Three circuit boards carrying up to 3.3 kV lie 10.5 mm above an earthed steel deck. I want the deck insulated below them, so that a bent lead or a dropped clipping can't bridge the gap. 1,000 a year.

x is from the deck's middle, y from the case's front. Boards cover x −82 to 168, y 36 to 186; x −168 to −86, y 36 to 192; and x −168 to −34, y 195 to 291. Standoffs, 7.1 across, rise through at x −75 and 161, y 43 and 179; (68, 43); (−24, 156); x −161 and −93, y 61 and 185; x −161 and −41, y 202 and 284.

Keep off the deck's bends beyond x ±169, screw heads reaching y 35 and starting again at y 302, a capacitor tray from y 191.7 (x 28 to 148), and a thyristor from x −30, y 198. Flame-retardant; 10 to 40 °C.

A flat insulator with many holes suits one stroke of a steel-rule die. Flame-retardant polycarbonate, 0.5 thick, cuts cleanly and withstands well over 3.3 kV through its thickness, yet takes little of the 10.5 mm gap.

One L-shaped sheet serves all three boards. It runs from x −169 to 169 and y 36 to 190, with an arm to y 295 at the left, up to x −32. The sides stop where the deck's bends begin. The arm ends 2 short of the thyristor, and the wide part 1.7 short of the capacitor tray.

At the front the sheet is flush with the boards, with no margin, because the screw heads end 1 mm before it. High-voltage copper should therefore keep back from that edge.

The 14 holes are 7.6, so the sheet drops over the standoffs with 0.25 all round and is located by them. Corners are rounded 3.

CAD program (CadQuery, mm):

```python
"""Barrier. Insulates the chassis under the three lower boards."""

import cadquery as cq

FILM = 0.5
HOLE_INSET = 7
PULSE_SIZE, BANK_SIZE, CHARGER_SIZE, CONTROL_SIZE = (250, 150), (82, 156), (134, 96), (138, 82)
corners = lambda size: [(x, y) for x in (HOLE_INSET, size[0] - HOLE_INSET) for y in (HOLE_INSET, size[1] - HOLE_INSET)]
placed = lambda place, points: [(place[0] + x, place[1] + y) for x, y in points]
PULSE_HOLES, CHARGER_HOLES, CONTROL_HOLES = corners(PULSE_SIZE) + [(150, HOLE_INSET), (58, 120)], corners(CHARGER_SIZE), corners(CONTROL_SIZE)
BANK_HOLES = [(BANK_SIZE[0] - y, BANK_SIZE[1] - CONTROL_SIZE[0] + x) for x, y in CONTROL_HOLES]
RESISTORS, BANK, CHARGER = (-82, 36), (-168, 36), (-168, 195)
STANDOFFS = placed(RESISTORS, PULSE_HOLES) + placed(BANK, BANK_HOLES) + placed(CHARGER, CHARGER_HOLES)


def holes(*groups):
    """Round holes, given as (diameter, places)."""
    s = cq.Workplane("XY")
    for d, places in groups:
        s = s.pushPoints(places).circle(d / 2)
    return s.extrude(FILM)


x0, x1, y0 = BANK[0] - 1, RESISTORS[0] + PULSE_SIZE[0] + 1, BANK[1]
x2, y1, y2 = CHARGER[0] + CHARGER_SIZE[0] + 2, y0 + PULSE_SIZE[1] + 4, CHARGER[1] + CHARGER_SIZE[1] + 4

result = (
    cq.Workplane("XY")
    .polyline([(x0, y0), (x1, y0), (x1, y1), (x2, y1), (x2, y2), (x0, y2)])
    .close()
    .extrude(FILM)
    .edges("|Z")
    .fillet(3)
    .cut(holes((7.6, STANDOFFS)))
)
```
